This piece rides on a cam and lifts a bridging contact off its fixed contacts. Distances are from the cam's axis, along the travel.

- Cam: 3 mm thick, 12.5 mm radius, with notches down to 8.7 mm; their flanks lie 43° or more from the direction of travel.
- With the nose on the full radius, the bridge's underside is at 22.7 mm. It closes after 2 mm, and the follower must be free to sink at least 0.8 mm further.
- Bridge: 1.2 mm thick, with a 3.2 mm square hole. It must not turn.
- A spring, 4.6 mm inside, presses on the bridge with 3.2 to 4.5 N; its far end is at 31.8 mm.
- Guide: a slot 6.3 mm wide between two floors 11 mm apart. Each floor has a keyway 2.5 mm wide and 1.5 deep, from 8.7 to 23 mm.
- Arcs burn nearby; the piece must insulate.
- Six per switch, 360,000 a year.

Sideways push from the cam is what could jam this piece, so it is guided over its whole length. The body is 6 mm wide and 10.7 mm across the floors' gap. Pegs, 2.3 mm wide, stand out at the nose and at the top and run in both keyways, as far apart as the body allows, which keeps it from cocking.

The nose is rounded to 1.5 mm and its sides stand 40° from the travel. That is steeper than the cam's flanks, so only the round tip touches.

From nose to bridge it measures 22.7 − 12.5 = 10.2 mm. Above that a 3 mm square post keys the bridge and keeps the spring upright. It is 7.7 mm long and ends 1.4 mm short of the spring's far seat.

Glass-filled, flame-retardant PBT stays stiff near the arcs and takes up little water. A slot through the body leaves 1.6 mm walls that mould evenly.

The part in CadQuery (millimetres):

```python
"""Follower. Its origin is the tip of its nose. Pegs at nose and top run in the floors' keyways, and keep it from cocking."""

from math import cos, radians, sin, tan
import cadquery as cq

RADIUS = 34.5
POCKET = 11
DRAFT = 0.8
PLAY = 0.15  # a side, between mouldings
KEY = 1.5
CAM_R = 12.5
FOLLOWER_W, NOSE_R, NOSE_ANGLE, PEG = 6, 1.5, 40, 2.3
POST = 3
POST_L = 7.7
STRIP = 1.2
CONTACT_Y = 18.3
RIVET_H = 1.2
GAP = 2
BRIDGE_Y = CONTACT_Y + 2 * RIVET_H + GAP


top, half = BRIDGE_Y - CAM_R, FOLLOWER_W / 2
point = NOSE_R - NOSE_R / sin(radians(NOSE_ANGLE))
shoulder = point + half / tan(radians(NOSE_ANGLE))
nose_x = NOSE_R * cos(radians(NOSE_ANGLE))
nose_y = NOSE_R - NOSE_R * sin(radians(NOSE_ANGLE))
height = POCKET / 2 + KEY - 2 * PLAY

slot = (
    cq.Workplane("XY")
    .center(0, (shoulder + top - 1.6) / 2)
    .slot2D(top - shoulder - 1.6, FOLLOWER_W - 3.2, 90)
    .extrude(height, taper=-DRAFT)
)
beside = (
    cq.Workplane("XY", origin=(0, 0, POCKET / 2 - PLAY))
    .rarray(PEG + FOLLOWER_W, 1, 2, 1)
    .rect(FOLLOWER_W, RADIUS)
    .extrude(KEY)
)
follower = (
    cq.Workplane("XY")
    .moveTo(half, shoulder)
    .lineTo(half, top)
    .lineTo(-half, top)
    .lineTo(-half, shoulder)
    .lineTo(-nose_x, nose_y)
    .threePointArc((0, 0), (nose_x, nose_y))
    .close()
    .extrude(height, taper=DRAFT)
    .cut(slot)
    .cut(beside)
    .mirror("XY", union=True)
)

# keys the bridge and keeps the spring upright
post = cq.Workplane("XY", origin=(0, top + (POST_L - STRIP) / 2, 0)).box(POST, POST_L + STRIP, POST)

result = follower.union(post)
```
